This cover closes a 66 x 30 mm steering servo (IP65, 20,000 a year), bolts it to the chassis and holds its upper shaft ends; dimensions are from the joint face's centre. At x = -17 come a 25.5 mm gear up to z = 6.6, whose 2.5 mm pin (radius 9.2, 3 high, neutral at -x) must stop at ±97°, a 16 x 5 bearing with its top at 16 (450 N), and an 8 x 1 O-ring on an 8 mm shaft, which must stay free from z = 18.9; 5 mm bushes face down at z = 10.75, x = 0.15 (420 N, over a 23.1 mm wheel) and 14.15 (180 N). It takes 2 mm dowels, which stand 4.5 mm out of the gear deck below, at ±(29.8, -7.4), M2.5 screws from below at (±28.8, ±10.8) reaching 6.1, M2 x 20 screws from above at (-8.5, ±12.7) reaching -6.2, and chassis bushes with 6.2 mm necks on 75 x 17.5, entering endways through 3.4 mm gaps. Its joint face presses a 0.9 mm cord gasket, which runs 0.5 mm outside the middle case's 63 x 27 mm opening and passes inside the M2 screws.

So many bosses and pockets at 20,000 a year suit a die casting in A380. Outer walls lean 1 degree and cores 2 degrees.

The seats need a common axis, so they are cut after casting as one stepped bore: 25.88 mm for the gear, which leaves its teeth 0.2 mm, 16.008 mm for a sliding bearing, and 9.6 mm for the O-ring, which squeezes the 1 mm cord by about 0.2 mm. Bush and dowel holes are reamed, and the dowel holes keep to 0.02 mm so that the shafts stand parallel.

Two lugs, joined to the columns round the M2 screws, stop the pin. Under the roof I leave bosses for bearing and bushes, tied by 2 mm ribs, and hollow out the rest to a 2 mm roof. The M2 heads sit in side notches at z = 13.8, each over a seal ring. The M2.5 threads are blind, so they can't leak. The ears are 4 mm thick, with open-ended holes for the rubber bushes.

The model, in build123d:

```python
"""Top cover."""

import math
from typing import NamedTuple
from build123d import *

CASE_L, CASE_W, CASE_R = 66, 30, 2
ROOF_H = 15.7
WALL = 1.5  # of the middle case
ROOM_L, ROOM_W, ROOM_R = CASE_L - 2 * WALL, CASE_W - 2 * WALL, 2
MILL_R = 1.6  # inside corners of the middle case's pockets
LEAD_IN = 0.3  # chamfer at seats and pilots
DRAFT = 0.5
SKIN_DRAFT = 1  # the die castings' outer walls lean in by so many degrees
CORE_DRAFT, CAST_STOCK = 2, 0.4  # their inner walls, and the stock on their cut faces
CAST_R, PLAN_R = 0.8, 1.2  # their inside corners: at floors, and upright
CASE_SCREW_X, CASE_SCREW_Y = 28.8, 10.8
CASE_SCREWS = [(i * CASE_SCREW_X, j * CASE_SCREW_Y) for i in (-1, 1) for j in (-1, 1)]
CASE_SCREW_D = 2.5
TOP_SCREW_X, TOP_SCREW_Y = -8.5, 12.7
TOP_SCREWS = [(TOP_SCREW_X, j * TOP_SCREW_Y) for j in (-1, 1)]
TOP_SCREW_HOLE = 2.2
TOP_RING_SEAT_D = 3.5
TOP_RING_SEAT_H = 0.45
RIB_R = 2.1  # ribs that carry the top screws
DOWEL_D, DOWEL_L, DOWEL_SUNK = 2, 8, 3.5  # ISO 8734; they hold the cover's seats in line with the deck's
DOWELS = [(i * 29.8, -i * 7.4) for i in (-1, 1)]
DOWEL_BOSS_X = 30.5
DOWEL_BOSS_R = 2.4


class Teeth(NamedTuple):
    module: float
    count: int
    shift: float
    backlash: float

    @property
    def tip_d(self):
        return self.module * (self.count + 2 + 2 * self.shift)

    @property
    def root_d(self):
        return self.module * (self.count - 2.5 + 2 * self.shift)


FREE_MESH = (0.025, 0.06)
MOULDED_MESH = (0.01, 0.06)


def stage(module, pinion, wheel, shift, backlash):
    """Pinion and wheel; the wheel gives up the shift that the pinion gains, so the centre distance is standard."""
    return Teeth(module, pinion, shift, backlash[0]), Teeth(module, wheel, -shift, backlash[1])


def centres(pinion, wheel):
    return pinion.module * (pinion.count + wheel.count) / 2


PINION_1, WHEEL_2 = stage(0.4, 13, 57, 0.5, FREE_MESH)
PINION_3, OUTPUT_WHEEL = stage(0.7, 14, 35, 0.3, MOULDED_MESH)
OUTPUT_X = -17
CENTRE_X = OUTPUT_X + centres(PINION_3, OUTPUT_WHEEL)
SECOND_X = CENTRE_X + centres(PINION_1, WHEEL_2)
STOP_TRAVEL = 97
SLIP = 0.015
BUSH_SEAT = 5
BUSH_L = 3.2
BUSH_PROUD = 0.3
BEARING_SLIP = 0.008
REAM_STOCK, REAM_RELIEF = 0.2, 0.65  # the drill under a reamed seat is so much smaller, and goes so much deeper
END_FLOAT, OUTPUT_FLOAT = 0.25, 0.1  # of the gears on their pins, and of the output on its bearings
SPIGOT_PROUD = 0.1  # the hard spigot is the thrust face
WHEEL_1_H = 1.8
WHEEL_3_W = 3.5
PINION_1_W = 3.3
PINION_3_W = 6.5
SPIGOT_1_L = WHEEL_1_H + SPIGOT_PROUD
SPIGOT_3_L = WHEEL_3_W + SPIGOT_PROUD
BEARING_D = 16
BEARING_W = 5
RELIEF_D = 13.6
RELIEF_H = 0.1
GLAND_D = 9.6
GLAND_H = 1.35
OUTPUT_HUB_H = 3.3
OUTPUT_W = 6
OUTPUT_FACE = OUTPUT_HUB_H + OUTPUT_W
OUTPUT_SHOULDER = 13.7
STOP_PIN_D = 2.5
STOP_R = 9.2
DECK_H = 7.8
GEAR_1_Z = 3
GEAR_3_Z = GEAR_1_Z + SPIGOT_1_L + PINION_1_W
GEAR_TOP = GEAR_3_Z + PINION_3_W + SPIGOT_3_L
OUTPUT_Z = 5.1
EAR_L, EAR_T = 81.8, 4
EAR_HOLE_D, EAR_SLOT_W, EAR_PITCH_X, EAR_PITCH_Y = 6.2, 3.4, 75, 17.5  # for rubber mounts on M4 screws
EAR_HOLES = [(i * EAR_PITCH_X / 2, j * EAR_PITCH_Y / 2) for i in (-1, 1) for j in (-1, 1)]
SHOULDER_L, SHOULDER_H = 65, 10.3
ROOF_END_X, EAVE_H = 29.7, 12
FACET_START_X, CREST_X, CREST_Y = -6, 25.3, 11.2
BRIGHT_CHAMFER, BEVEL_INSET, BEVEL_ANGLE = 0.4, 0.2, 30  # cut bright through the paint
STEP_DS, STEP_H, STEP_BLEND = (26.8, 17.7), 1.4, 0.2
EDGE_BREAK = 0.2  # of the ears and the shoulder
COVER_H = ROOF_H + len(STEP_DS) * STEP_H
SHAFT_HOLE_D = 8.3
NOTCH_W, NOTCH_FLOOR = 4.2, 13.8
COVER_BOSS_R, COVER_TAP_DEPTH, GEAR_ROOM_INSET = 2.3, 7.1, 0.1
LOW_CEILING = OUTPUT_Z + OUTPUT_FACE + 0.4 - DECK_H  # over the output gear
WHEEL_ROOM_D, WHEEL_ROOM_H = OUTPUT_WHEEL.tip_d + 0.4, LOW_CEILING + 0.1  # cut about the bearing's seat, so that the cast bosses keep clear of the output gear's teeth
BUSH_FACE = GEAR_TOP + END_FLOAT - DECK_H
HIGH_CEILING = BUSH_FACE + BUSH_PROUD  # over the third wheel
LOFT_W, LOFT_END_X, COLUMN_R = 25.2, 25.4, 3.2  # the upper gear room, and the columns that carry the top screws through it
STOP_X = OUTPUT_X - STOP_R * math.cos(math.radians(STOP_TRAVEL)) + STOP_PIN_D / 2
STOP_Y, STOP_LUG_T = 8.2, 2  # the two lugs that the stop pin meets
ROOF_T, ROOF_RIB_W, SEAT_BOSS_D, BUSH_BOSS_D = 2, 2, 19.6, 8.4
ARC_POCKET_W, ARC_POCKET_SWEEP = 2.5, 85  # round the bearing's boss
BEARING_SEAT_H = OUTPUT_Z + OUTPUT_SHOULDER + BEARING_W + OUTPUT_FLOAT - DECK_H
GLAND_Z = BEARING_SEAT_H + RELIEF_H  # a shallow relief, so that the O-ring cannot leave its gland
UP = (Align.CENTER, Align.CENTER, Align.MIN)
DOWN = (Align.CENTER, Align.CENTER, Align.MAX)


def level(z):
    return Plane.XY.offset(z)


def edges_at(part, z):
    return part.edges().filter_by(lambda edge: all(abs((edge @ t).Z - z) < 1e-4 for t in (0, 0.5, 1)))


def corners(sketch):
    """The vertices at which a sketch's outline has a kink."""
    ends = [(edge @ t, edge % t) for edge in sketch.edges() for t in (0, 1)]
    found = []
    for vertex in sketch.vertices():
        first, second = [way for point, way in ends if (point - Vector(vertex)).length < 1e-4]
        if first.cross(second).length > 0.02:
            found.append(vertex)
    return found


def lean(height, angle):
    """How far a drafted wall moves in over that height."""
    return height * math.tan(math.radians(angle))


def drafted(plan, z0, z1, angle=CORE_DRAFT):
    """A wall, boss or core that has this plan at z0 and narrows toward z1."""
    with BuildPart() as body:
        with BuildSketch(level(z0)):
            add(plan)
        extrude(amount=z1 - z0)
        draft(body.faces().sort_by(Axis.Z)[1:-1], level(z0), math.copysign(angle, z1 - z0))
    return body.part


def cored(plan, z0, z1):
    """A room in a die casting: drafted, and rounded at its far end."""
    with BuildPart() as room:
        add(drafted(plan, z0, z1))
        fillet(edges_at(room, z1), CAST_R)
    return room.part


def drafted_pin(d, z0, z1, angle=DRAFT):
    """A boss or core pin on the z axis that is d across at z0 and narrows toward z1."""
    return turned([(0, z0), (d, z0), (d - 2 * lean(abs(z1 - z0), angle), z1), (0, z1)])


def turned(profile):
    """The solid of a half section, given as (diameter, z) corners."""
    with BuildPart() as blank:
        with BuildSketch(Plane.XZ):
            with BuildLine():
                Polyline(*[(d / 2, z) for d, z in profile], close=True)
            make_face()
        revolve(axis=Axis.Z)
    return blank.part


def mouth(d):
    """The lead-in of a hole of diameter d that opens downward at z = 0."""
    return turned([(0, 0), (d + 2 * LEAD_IN, 0), (d, LEAD_IN), (0, LEAD_IN)])


def reamed_hole(d, depth):
    """A blind seat that opens downward at z = 0, with its lead-in, and the drill's relief beyond it."""
    drill, end = round(d - REAM_STOCK, 1), depth + REAM_RELIEF
    return turned([(0, 0), (d + 2 * LEAD_IN, 0), (d, LEAD_IN), (d, depth), (drill, depth), (drill, end), (0, end)])


def rib_plan(inset):
    """The two ribs for the top screws, blended into the wall."""
    screw, wall = Vector(TOP_SCREWS[1]), ROOM_W / 2 - inset
    drop = TOP_SCREW_Y - (ROOM_W / 2 - MILL_R)
    reach = math.sqrt((RIB_R + MILL_R) ** 2 - drop**2)
    left, right = (screw + Vector(j * reach, -drop).normalized() * (RIB_R + inset) for j in (-1, 1))
    start, end = TOP_SCREW_X - reach, TOP_SCREW_X + reach
    with BuildSketch() as ribs:
        with BuildLine():
            RadiusArc((start, wall), left, MILL_R - inset)
            RadiusArc(left, right, -RIB_R - inset)
            RadiusArc(right, (end, wall), MILL_R - inset)
            Polyline((end, wall), (end, CASE_W / 2), (start, CASE_W / 2), (start, wall))
        make_face()
        mirror(about=Plane.XZ)
    return ribs.sketch


def room_plan(inset=0.0, ribs=True):
    """The inside of the case wall."""
    with BuildSketch() as plan:
        RectangleRounded(ROOM_L - 2 * inset, ROOM_W - 2 * inset, ROOM_R - inset)
        if ribs:
            add(rib_plan(inset), mode=Mode.SUBTRACT)
    return plan.sketch


def corner_blocks(radius, size=12):
    """A boss round each long screw, joined to both walls of its corner."""
    reach = size / 2 - radius
    with BuildSketch() as blocks:
        with GridLocations(2 * (CASE_SCREW_X + reach), 2 * (CASE_SCREW_Y + reach), 2, 2):
            RectangleRounded(size, size, radius)
    return blocks.sketch


def between_bosses(room, radius, blend, dowels=False):
    with BuildSketch() as plan:
        add(room)
        add(corner_blocks(radius), mode=Mode.SUBTRACT)
        if dowels:
            with Locations(*[(math.copysign(DOWEL_BOSS_X, x), y) for x, y in DOWELS]):
                Circle(DOWEL_BOSS_R, mode=Mode.SUBTRACT)
        fillet(corners(plan), blend)
    return plan.sketch


def skin_lean(z):
    """How far the cover's walls stand in from their size at the parting."""
    return lean(z + CAST_STOCK, SKIN_DRAFT)


def roof_plan(inset=0.0):
    with BuildSketch() as plan:
        with Locations((OUTPUT_X, 0)):
            Circle(CASE_W / 2 - inset)
            Rectangle(ROOF_END_X + skin_lean(EAVE_H) - inset - OUTPUT_X, CASE_W - 2 * inset, align=(Align.MIN, Align.CENTER))
    return plan.sketch


def roof_facets():
    """Corners of the two side facets and of the end slope; the first two of each lie on the roof."""
    ridge_y, eave_y = (CASE_W / 2 - skin_lean(z) for z in (ROOF_H, EAVE_H))
    sides = [[(FACET_START_X, j * ridge_y, ROOF_H), (CREST_X, j * CREST_Y, ROOF_H), (ROOF_END_X, j * eave_y, EAVE_H)] for j in (-1, 1)]
    end = [(CREST_X, -CREST_Y, ROOF_H), (CREST_X, CREST_Y, ROOF_H), (ROOF_END_X, eave_y, EAVE_H)]
    return [[Vector(p) for p in facet] for facet in (sides[0], end, sides[1])]


def facet_plane(a, b, c):
    normal = (b - a).cross(c - a)
    return Plane(a, z_dir=normal if normal.Z > 0 else -normal)


def bevel_plane(a, b, c):
    """The narrow bright bevel along a facet's upper edge."""
    normal = facet_plane(a, b, c).z_dir
    out, slope = Vector(normal.X, normal.Y).normalized(), math.radians(BEVEL_ANGLE)
    return Plane(a - out * BEVEL_INSET, z_dir=out * math.sin(slope) + Vector(0, 0, math.cos(slope)))


def gear_room_plan():
    return between_bosses(room_plan(GEAR_ROOM_INSET), COVER_BOSS_R, PLAN_R, dowels=True)


def upper_room_plan(inset=0.0):
    """The outline of the upper gear room, less the columns of the top screws and the stop lugs that lean on them."""
    with BuildSketch() as columns:
        with Locations(TOP_SCREWS[1]):
            Circle(COLUMN_R + inset)
        foot = [(STOP_X - inset, STOP_Y - inset), (STOP_X + STOP_LUG_T, STOP_Y - inset)]
        Polygon(*foot, (TOP_SCREW_X, TOP_SCREW_Y - RIB_R - inset), (TOP_SCREW_X, CASE_W), (STOP_X - inset, CASE_W), align=None)
        mirror(about=Plane.XZ)
    with BuildSketch() as plan:
        with Locations((OUTPUT_X, 0)):
            Circle(LOFT_W / 2 - inset)
            Rectangle(LOFT_END_X - inset - OUTPUT_X, LOFT_W - 2 * inset, align=(Align.MIN, Align.CENTER))
        add(columns.sketch, mode=Mode.SUBTRACT)
    return plan.sketch


def loft_plan():
    """The upper room, for the third wheel, the second pinion and the stop pin."""
    with BuildSketch() as plan:
        add(upper_room_plan())
        fillet(corners(plan), PLAN_R)
    return plan.sketch


def roof_pockets_plan():
    """The pockets that the bosses of bearing and bushes, and their ribs, leave under the roof."""
    with BuildSketch() as plan:
        add(upper_room_plan(ROOF_RIB_W / 2))
        split(bisect_by=Plane.YZ.offset(TOP_SCREW_X), keep=Keep.TOP)
        with Locations((OUTPUT_X, 0)):
            Circle(SEAT_BOSS_D / 2, mode=Mode.SUBTRACT)
        with Locations((CENTRE_X, 0), (SECOND_X, 0)):
            Circle(BUSH_BOSS_D / 2, mode=Mode.SUBTRACT)
            Rectangle(ROOF_RIB_W, CASE_W, mode=Mode.SUBTRACT)
        Rectangle(2 * SECOND_X, ROOF_RIB_W, mode=Mode.SUBTRACT)
        fillet(corners(plan), PLAN_R)
        SlotArc(Edge.make_circle((SEAT_BOSS_D + ARC_POCKET_W) / 2, Plane((OUTPUT_X, 0, 0)), 180 - ARC_POCKET_SWEEP, 180 + ARC_POCKET_SWEEP), ARC_POCKET_W)
    return plan.sketch


def slab(length, height):
    """A layer of the case's width, with its upper edge broken."""
    with BuildPart() as layer:
        with BuildSketch(mode=Mode.PRIVATE) as plan:
            RectangleRounded(length, CASE_W, CASE_R)
        add(drafted(plan.sketch, -CAST_STOCK, height, SKIN_DRAFT))
        chamfer(layer.edges().group_by(Axis.Z)[-1], EDGE_BREAK)
    return layer.part


def screw_notches(width):
    with BuildSketch() as plan:
        with GridLocations(0, 2 * TOP_SCREW_Y + NOTCH_W, 1, 2), Locations((TOP_SCREW_X, 0)):
            SlotCenterToCenter(NOTCH_W, width, rotation=90)
    return plan.sketch


def cover_outside(bright=True):
    """The cover's outer form, from the parting up; as cast, its bright edges are not yet cut."""
    with BuildPart() as cover:
        # roof: round about the output, with three facets and two round steps
        add(drafted(roof_plan(), -CAST_STOCK, ROOF_H, SKIN_DRAFT))
        if bright:
            chamfer(cover.edges().group_by(Axis.Z)[-1], BRIGHT_CHAMFER)
        for facet in roof_facets():
            split(bisect_by=facet_plane(*facet), keep=Keep.BOTTOM)
            if bright:
                split(bisect_by=bevel_plane(*facet), keep=Keep.BOTTOM)
        for k, d in enumerate(STEP_DS):
            with Locations((OUTPUT_X, 0, ROOF_H + k * STEP_H)):
                add(drafted_pin(d, 0, STEP_H, CORE_DRAFT))
            if bright:
                chamfer(cover.edges().sort_by(Axis.Z)[-1], BRIGHT_CHAMFER)
            fillet(edges_at(cover, ROOF_H + k * STEP_H).filter_by(GeomType.CIRCLE).sort_by(SortBy.RADIUS)[0], STEP_BLEND)
        # body, and the mounting ears with their open holes
        add(slab(SHOULDER_L + 2 * skin_lean(EAR_T), SHOULDER_H))
        add(slab(EAR_L, EAR_T))
        with BuildSketch(mode=Mode.PRIVATE) as holes:
            with Locations(*EAR_HOLES):
                Circle(EAR_HOLE_D / 2)
            with GridLocations(EAR_L, EAR_PITCH_Y, 2, 2):
                Rectangle(EAR_L - EAR_PITCH_X, EAR_SLOT_W)
        for hole in holes.faces():
            add(drafted(hole, EAR_T, -CAST_STOCK), mode=Mode.SUBTRACT)
        with Locations(level(EAR_T)), Locations(*EAR_HOLES):
            Cone(EAR_HOLE_D / 2 - EDGE_BREAK, EAR_HOLE_D / 2 + EDGE_BREAK, 2 * EDGE_BREAK, align=DOWN, mode=Mode.SUBTRACT)
        # notches for the heads of the top screws, with stock to cut
        for notch in screw_notches(NOTCH_W - CAST_STOCK).faces():
            add(drafted(notch, ROOF_H, NOTCH_FLOOR + CAST_STOCK), mode=Mode.SUBTRACT)
    return cover.part


def cover_core():
    """All that is hollow as cast: the two gear rooms, the pockets under the roof, and the leads of the seats"""
    with BuildPart() as core:
        add(cored(gear_room_plan(), -CAST_STOCK, LOW_CEILING))
        add(cored(loft_plan(), LOW_CEILING - CAST_R, HIGH_CEILING))
        for pocket in roof_pockets_plan().faces():
            add(cored(pocket, HIGH_CEILING - CAST_R, ROOF_H - ROOF_T))
        with Locations((OUTPUT_X, 0)):
            add(drafted_pin(BEARING_D - 2 * CAST_STOCK, HIGH_CEILING, BEARING_SEAT_H - CAST_STOCK, CORE_DRAFT))
        fillet(edges_at(core, BEARING_SEAT_H - CAST_STOCK), CAST_R)
        with Locations((OUTPUT_X, 0)):
            add(drafted_pin(SHAFT_HOLE_D - CAST_STOCK, BEARING_SEAT_H - CAST_STOCK, COVER_H, CORE_DRAFT))
        with Locations((CENTRE_X, 0), (SECOND_X, 0)):
            add(drafted_pin(BUSH_SEAT - 2 * CAST_STOCK, HIGH_CEILING, BUSH_FACE + BUSH_L, CORE_DRAFT))
    return core.part


def cover_bores():
    """Diameter and upper end of each step of the output bore."""
    return [(WHEEL_ROOM_D, WHEEL_ROOM_H), (BEARING_D + BEARING_SLIP, BEARING_SEAT_H), (RELIEF_D, GLAND_Z), (GLAND_D, GLAND_Z + GLAND_H), (SHAFT_HOLE_D, COVER_H)]


with BuildPart() as cover:
    add(cover_outside())
    add(cover_core(), mode=Mode.SUBTRACT)
    split(bisect_by=Plane.XY, keep=Keep.TOP)
    # notches, holes and seal seats for the top screws
    with BuildSketch(level(NOTCH_FLOOR)):
        add(screw_notches(NOTCH_W))
    extrude(amount=COVER_H, mode=Mode.SUBTRACT)
    with Locations(level(NOTCH_FLOOR)), Locations(*TOP_SCREWS):
        Cylinder(TOP_SCREW_HOLE / 2, NOTCH_FLOOR, align=DOWN, mode=Mode.SUBTRACT)
        Cylinder(TOP_RING_SEAT_D / 2, TOP_RING_SEAT_H, align=DOWN, mode=Mode.SUBTRACT)
    # room for the output gear, seat for the 688 bearing, relief and O-ring gland, with their lead-ins
    with Locations((OUTPUT_X, 0)):
        for d, height in cover_bores():
            Cylinder(d / 2, height, align=UP, mode=Mode.SUBTRACT)
    for d, z in ((BEARING_D + BEARING_SLIP, HIGH_CEILING), (GLAND_D, GLAND_Z)):
        with Locations((OUTPUT_X, 0, z)):
            add(mouth(d), mode=Mode.SUBTRACT)
            Cylinder(d / 2 + LEAD_IN, CAST_R, align=DOWN, mode=Mode.SUBTRACT)
    # bush seats, dowel holes and M2.5 threads
    with Locations((CENTRE_X, 0, HIGH_CEILING), (SECOND_X, 0, HIGH_CEILING)):
        add(reamed_hole(BUSH_SEAT, BUSH_L - BUSH_PROUD), mode=Mode.SUBTRACT)
    with Locations(*DOWELS):
        add(reamed_hole(DOWEL_D + SLIP, DOWEL_L - DOWEL_SUNK + END_FLOAT), mode=Mode.SUBTRACT)
    with Locations(*CASE_SCREWS):
        Cylinder(CASE_SCREW_D / 2, COVER_TAP_DEPTH, align=UP, mode=Mode.SUBTRACT)

result = cover.part
```
